- Housing of a collet indexing head, bolted to a table flat or upright on its rear face.
- Datum: front face x 0, spindle axis y 0, z 0; base at z −101.6 ± 0.02 mm.
- Spindle journal: 51 mm at x −7, tapering 1:20 to x 62. An 80 mm collar with a 64 mm bore turns on the front end; its 8 mm stop pin is at y 22, z −40.
- Index pin 10 mm at z 40; plunger 10 mm at y −22, z 40; vertical 15.2 mm pinion between them at x 42.
- Behind x 63: a 96 mm index plate with a 100 mm ring on it, then the closer to x 137.5. Its yoke swings out at −y about M10 × 1 pivots at x 103, y 26.
- 12 mm T-slots, M10 studs, 12 mm keys; at most 225 mm tall upright, spindle nose at x −63.5.
- 1,500 N at the nose, 60 N·m; chips, coolant, oil; 1,500 a year.

Spindle, pin release and closer all have to hold their places from two table faces. I sand cast the body in iron, because its hood, bolt pocket and side window would be many welded plates to distort.

The spindle runs directly in the iron, in a bore 0.004 mm larger than the journal. That leaves over 9 mm of metal under the index pin; a 72 mm rolling bearing would break into the pin's bore. Sideways load gives 1,500 / (49 × 69) = 0.4 MPa, and tilting adds 6 × 1,500 × 91 / (49 × 69²) = 3.5 MPa at the front edge.

The 138 mm length keeps the closer just inside the rear face and makes 201.5 mm upright. An 11 mm thick hood shields the index plate from chips.

Flat, two 14 mm slots take the studs. Upright, a slot in the top lug and an 11 mm hole 149 mm below it share one T-slot.

CAD program (CadQuery, mm):

```python
"""Body. Here z counts from the base, so the spindle axis is at z 101.6; x and y are the brief's."""

import cadquery as cq
from math import cos, radians, sin, sqrt, tan

PLAY = 0.04
SNUG = 0.02
LAPPED = 0.004
LIGHT = 0.02
CENTRE_HEIGHT, LENGTH, HEIGHT, NEAR, FAR, DRAFT = 101.6, 138, 196, -45, 57, 1.5
HEAD_R, RIB_TOP, RIB_NEAR, RIB_FAR = 45, 152, -31, 7
HOOD_X, HOOD_R, HOOD_SIDE, ROOM_R, WALL_X, SILL, LINTEL = 53, 67, -38, 56, 61, 45, 149
LUG_X, LUG_W, LUG_FOOT, NOTCH_X, NOTCH_Z = 122, 36, 61, 54, 83
POCKET_Y, POCKET_Z, POCKET_DEPTH, PAD_Y, PAD_Z = (-34, 45), (16, 51), 46, (-18, 15), 28
BOLT_SLOT, BOLT_IN, BOLT_SEAT_D, BOLT_SEAT, SEAT_CUT = 14, 12, 26, 2, 6  # for the M10 studs and flange nuts of a 12 T-slot
TIE_D, TIE_Z = 11, 35  # stood upright, a second stud goes through the pocket's floor, in line with the lug's
BOSS_D, BOSS_L, THRUST_D, OILWAY_D, SPANNER_D = 64, 7, 64, 3, 42
KEY_W = 12
KEY_SUNK = 4
KEY_X = (30, 108)
KEY_TAP = 18
LABEL_X = 33
LABEL_Z = 18.5
RIVET_SPAN = 44
RIVET_D = 2
JOURNAL_D = 51
TAPER = 1 / 20
INDEX_R = 40
PLATE_X = 63
STOP_AT = (22, -40)
STOP_D = 8
STOP_OUT = 16
STOP_L = 28
MODULE = 0.8
TEETH = 17
PINION_X = 42
ROD_D = 10
ROD_TRAVEL = 4.5
PITCH_R = MODULE * TEETH / 2
PITCH_LINE = ROD_D / 2 - MODULE
PINION_Y, PIN_Z = -PITCH_R - PITCH_LINE, CENTRE_HEIGHT + INDEX_R
BUSH_HEAD = 13
BUSH_SEAT = 59.5
PIN_PLUG, PIN_PLUG_CORE, PIN_PLUG_TAP = (12, 1.75), 10.2, 16  # pin and spring come out at the front
PLUNGER_END = 50
WELL_D = 16
WELL_Z = PIN_Z - 5.6
AXLE_D = 8
CAP_D = 29
CAP_Z = 151
AXLE_L = 19
BREATHER_D, BREATHER_Z, DRAIN_D = 4, 38.5, 6  # they open the well and the plunger's bore to the hood
PIVOT_X = 103
PIVOT_Y = 26
PIVOT_HEAD = (16, 6)
PIVOT_SEAT = 61.5
PIVOT_PAD_D = 24
PIVOT_THREAD = (10, 1)
LEAN = tan(radians(DRAFT))


def station(x, y=0, z=0):
    """A workplane that looks along the spindle, y and z off its axis."""
    return cq.Workplane("YZ", origin=(x, y, CENTRE_HEIGHT + z))


def nearest(body, *point):
    """The body's edge that passes nearest to a point."""
    target = cq.Vertex.makeVertex(*point)
    return body.newObject([min(body.edges().vals(), key=lambda edge: edge.distance(target))])


def outline(*corners, via=None):
    """A sketch from its corners (u, v) or (u, v, radius); the closing side is an arc if it goes via a point."""
    points = [cq.Vector(*corner[:2]) for corner in corners]
    if via:
        closing = cq.Edge.makeThreePointArc(points[-1], cq.Vector(*via), points[0])
    else:
        closing = cq.Edge.makeLine(points[-1], points[0])
    face = cq.Face.makeFromWires(cq.Wire.assembleEdges([*cq.Wire.makePolygon(points).Edges(), closing]))
    for u, v, radius in (corner for corner in corners if corner[2:]):
        corner = min(face.Vertices(), key=lambda vertex: (vertex.Center() - cq.Vector(u, v)).Length)
        face = face.fillet2D(radius, [corner])
    return cq.Sketch().face(face.outerWire())


def journal(x):
    """The diameter of the spindle's tapered journal."""
    return JOURNAL_D - (x + BOSS_L) * TAPER


def body_form(over=12):
    """The outside of the casting, overlong at the faces that are machined."""
    rear, crown, lug_top = LENGTH + over, CENTRE_HEIGHT + HOOD_R, HEIGHT - LUG_W / 2 * LEAN
    below_axis = cq.Plane(origin=(0, 0, CENTRE_HEIGHT), xDir=(1, 0, 0), normal=(0, 1, 0))
    lug = (
        cq.Workplane(below_axis)
        .placeSketch(outline((LUG_X - 6, 0), (LUG_X - 6, HOOD_R - 0.3), (LUG_X, HOOD_R - 0.3, 5), (LUG_X + 2, 100), (rear, 100), (rear, 0)))
        .revolve(360, (0, 0, 0), (1, 0, 0))
        .intersect(
            cq.Workplane("YZ")
            .placeSketch(outline((-LUG_FOOT, 135), (LUG_FOOT - 8, 135), (LUG_W / 2, lug_top, 5), (0, HEIGHT, 100), (-LUG_W / 2, lug_top, 5)))
            .extrude(rear)
        )
    )
    hood = (
        cq.Workplane(below_axis)
        .placeSketch(outline((HOOD_X - 9, 0), (HOOD_X, HOOD_R, 9), (rear, HOOD_R), (rear, 0)))
        .revolve(360, (0, 0, 0), (1, 0, 0))
        .union(lug)
        .intersect(cq.Workplane("XY", origin=(0, HOOD_SIDE, 0)).box(2 * LENGTH, 2 * HEIGHT, 2 * HEIGHT, centered=False))
    )
    pad = (
        cq.Workplane(cq.Plane(origin=(PIVOT_X, PIVOT_Y - 8, crown - 1), xDir=(0, 1, -LEAN), normal=(0, -LEAN, -1)))
        .slot2D(16 + PIVOT_PAD_D, PIVOT_PAD_D)
        .extrude(18, taper=-15)
        .faces(">Z").edges().fillet(3)
    )
    shoulder = CENTRE_HEIGHT + sqrt(HEAD_R**2 - RIB_NEAR**2)  # where the rib rises from the round of the head
    head = outline(
        (NEAR, CENTRE_HEIGHT), (NEAR, -over), (FAR, -over), (FAR, 70, 20), (42, 120, 30), (RIB_FAR, RIB_TOP - RIB_FAR * LEAN, 14),
        (0, RIB_TOP, 40), (RIB_NEAR, RIB_TOP + RIB_NEAR * LEAN, 5), (RIB_NEAR, shoulder, 10),
        via=(-HEAD_R * cos(radians(20)), CENTRE_HEIGHT + HEAD_R * sin(radians(20))),
    )
    form = cq.Workplane("YZ", origin=(-over, 0, 0)).placeSketch(head).extrude(LENGTH + 2 * over).union(hood).union(pad)
    form = nearest(form, HOOD_X - 3, 23, 137).fillet(3)
    return nearest(form, LUG_X, 0, HEIGHT).fillet(2)


def body_rooms(out=20):
    """The cored rooms: bolt pocket in front; hood, window and bolt well behind."""
    (y0, y1), (z0, z1) = POCKET_Y, POCKET_Z
    spanner = (
        cq.Workplane("XY", origin=(LENGTH, 0, PAD_Z))
        .slot2D(2 * BOLT_IN + SPANNER_D, SPANNER_D)
        .extrude(CENTRE_HEIGHT - PAD_Z)
        .faces("<Z").edges().fillet(2)
    )
    pocket = (
        cq.Workplane("YZ", origin=(POCKET_DEPTH, 0, 0))
        .placeSketch(outline((y0, z0, 4), (y1, z0, 4), (y1, z1, 4), (y0, z1, 4)))
        .extrude(-POCKET_DEPTH - out)
        .faces(">X").edges().fillet(3)
    )
    # The round of the hood runs from the bolt well's side to the window's lintel
    round_z = CENTRE_HEIGHT - sqrt(ROOM_R**2 - PAD_Y[1] ** 2)
    round_y = -sqrt(ROOM_R**2 - (LINTEL - CENTRE_HEIGHT) ** 2)
    room = (
        cq.Workplane("YZ", origin=(WALL_X, 0, 0))
        .placeSketch(outline(
            (round_y, LINTEL, 3), (NEAR - out, LINTEL), (NEAR - out, SILL - 8), (NEAR - 0.2, SILL - 8, 3), (NEAR - 0.2, SILL, 3),
            (NEAR + 8, SILL, 3), (NEAR + 8, z0, 5), (PAD_Y[0], z0, 5), (PAD_Y[0], PAD_Z, 3), (PAD_Y[1], PAD_Z, 3), (PAD_Y[1], round_z, 3),
            via=(ROOM_R, CENTRE_HEIGHT),
        ))
        .extrude(LENGTH - WALL_X + out)
        .faces("<X").edges().fillet(2)
    )
    notch = (  # notch to read the plate's ticks
        cq.Workplane("XZ", origin=(0, HOOD_SIDE, 0))
        .placeSketch(outline((NOTCH_X, NOTCH_Z, 5), (WALL_X + 3, NOTCH_Z), (WALL_X + 3, LINTEL), (NOTCH_X, LINTEL)))
        .extrude(HOOD_SIDE - NEAR + out)
    )
    thrust = station(WALL_X).circle(THRUST_D / 2).extrude(PLATE_X - SNUG - WALL_X)
    return room.union(spanner).union(notch).cut(thrust).union(pocket)


body = (
    body_form()
    .cut(body_rooms())
    .intersect(cq.Workplane("XY").box(LENGTH, 2 * HEIGHT, 2 * HEIGHT, centered=(False, True, False)))
    .union(station(0).circle((BOSS_D - 2 * PLAY) / 2).extrude(-BOSS_L))
    .cut(cq.Workplane(obj=cq.Solid.makeCone(
        (journal(-BOSS_L) + LAPPED) / 2, (journal(PLATE_X) + LAPPED) / 2, PLATE_X + BOSS_L,
        pnt=cq.Vector(-BOSS_L, 0, CENTRE_HEIGHT), dir=cq.Vector(1, 0, 0),
    )))
)

# Bolt slots, each with a seat for its nut
for seat in (
    cq.Plane(origin=(0, 0, POCKET_Z[0] - BOLT_SEAT), xDir=(1, 0, 0), normal=(0, 0, 1)),
    cq.Plane(origin=(LENGTH, 0, PAD_Z - BOLT_SEAT), xDir=(1, 0, 0), normal=(0, 0, 1)),
    cq.Plane(origin=(LUG_X + BOLT_SEAT, 0, HEIGHT), xDir=(0, 0, 1), normal=(-1, 0, 0)),
):
    for width, depth in ((BOLT_SLOT, -PAD_Z), (BOLT_SEAT_D, SEAT_CUT)):
        body = body.cut(cq.Workplane(seat).slot2D(2 * BOLT_IN + width, width).extrude(depth))
tie = cq.Workplane("YZ", origin=(POCKET_DEPTH + BOLT_SEAT, 0, TIE_Z))
body = body.cut(tie.circle(BOLT_SEAT_D / 2).extrude(-SEAT_CUT))
body = body.cut(tie.circle(TIE_D / 2).extrude(PLATE_X - POCKET_DEPTH))

body = body.cut(cq.Workplane("XY").box(2 * LENGTH, KEY_W, KEY_SUNK, centered=(True, True, False)))
for radius, depth in ((2.5, KEY_TAP), (2.1, KEY_TAP + 2.2)):
    body = body.cut(cq.Workplane("XY").pushPoints([(x, 0) for x in KEY_X]).circle(radius).extrude(depth))

# Pin release
for d, start, end in ((ROD_D, 0, PLATE_X), (PIN_PLUG[0], 0, PIN_PLUG_TAP), (PIN_PLUG_CORE, 0, PIN_PLUG_TAP + 3), (BUSH_HEAD + 0.5, BUSH_SEAT, PLATE_X)):
    body = body.cut(station(start, 0, INDEX_R).circle(d / 2).extrude(end - start))
body = body.cut(station(PINION_X, PINION_Y, BREATHER_Z).circle(BREATHER_D / 2).extrude(PLATE_X - PINION_X))
for d, depth in ((ROD_D, PLUNGER_END + ROD_TRAVEL), (DRAIN_D, PLATE_X)):
    body = body.cut(station(0, 2 * PINION_Y, INDEX_R).circle(d / 2).extrude(depth))
for d, height in ((CAP_D + 1, 20), (WELL_D, WELL_Z - CAP_Z), (AXLE_D, -AXLE_L - 1), (OILWAY_D, -35)):
    body = body.cut(cq.Workplane("XY", origin=(PINION_X, PINION_Y, CAP_Z)).circle(d / 2).extrude(height))
body = body.cut(station(0, *STOP_AT).circle((STOP_D - LIGHT) / 2).extrude(STOP_L - STOP_OUT + 2))

# Yoke pivots
for side in (1, -1):
    pivot = cq.Workplane("XY", origin=(PIVOT_X, PIVOT_Y, CENTRE_HEIGHT + side * PIVOT_SEAT))
    body = body.cut(pivot.circle(PIVOT_HEAD[0] / 2 + 0.5).extrude(side * CENTRE_HEIGHT))
    body = body.cut(pivot.circle(PIVOT_THREAD[0] / 2).extrude(-side * PIVOT_SEAT))

body = body.cut(
    cq.Workplane("XZ", origin=(LABEL_X, NEAR, LABEL_Z)).rarray(RIVET_SPAN, 1, 2, 1).circle(RIVET_D / 2).extrude(-6)
)

result = body
```
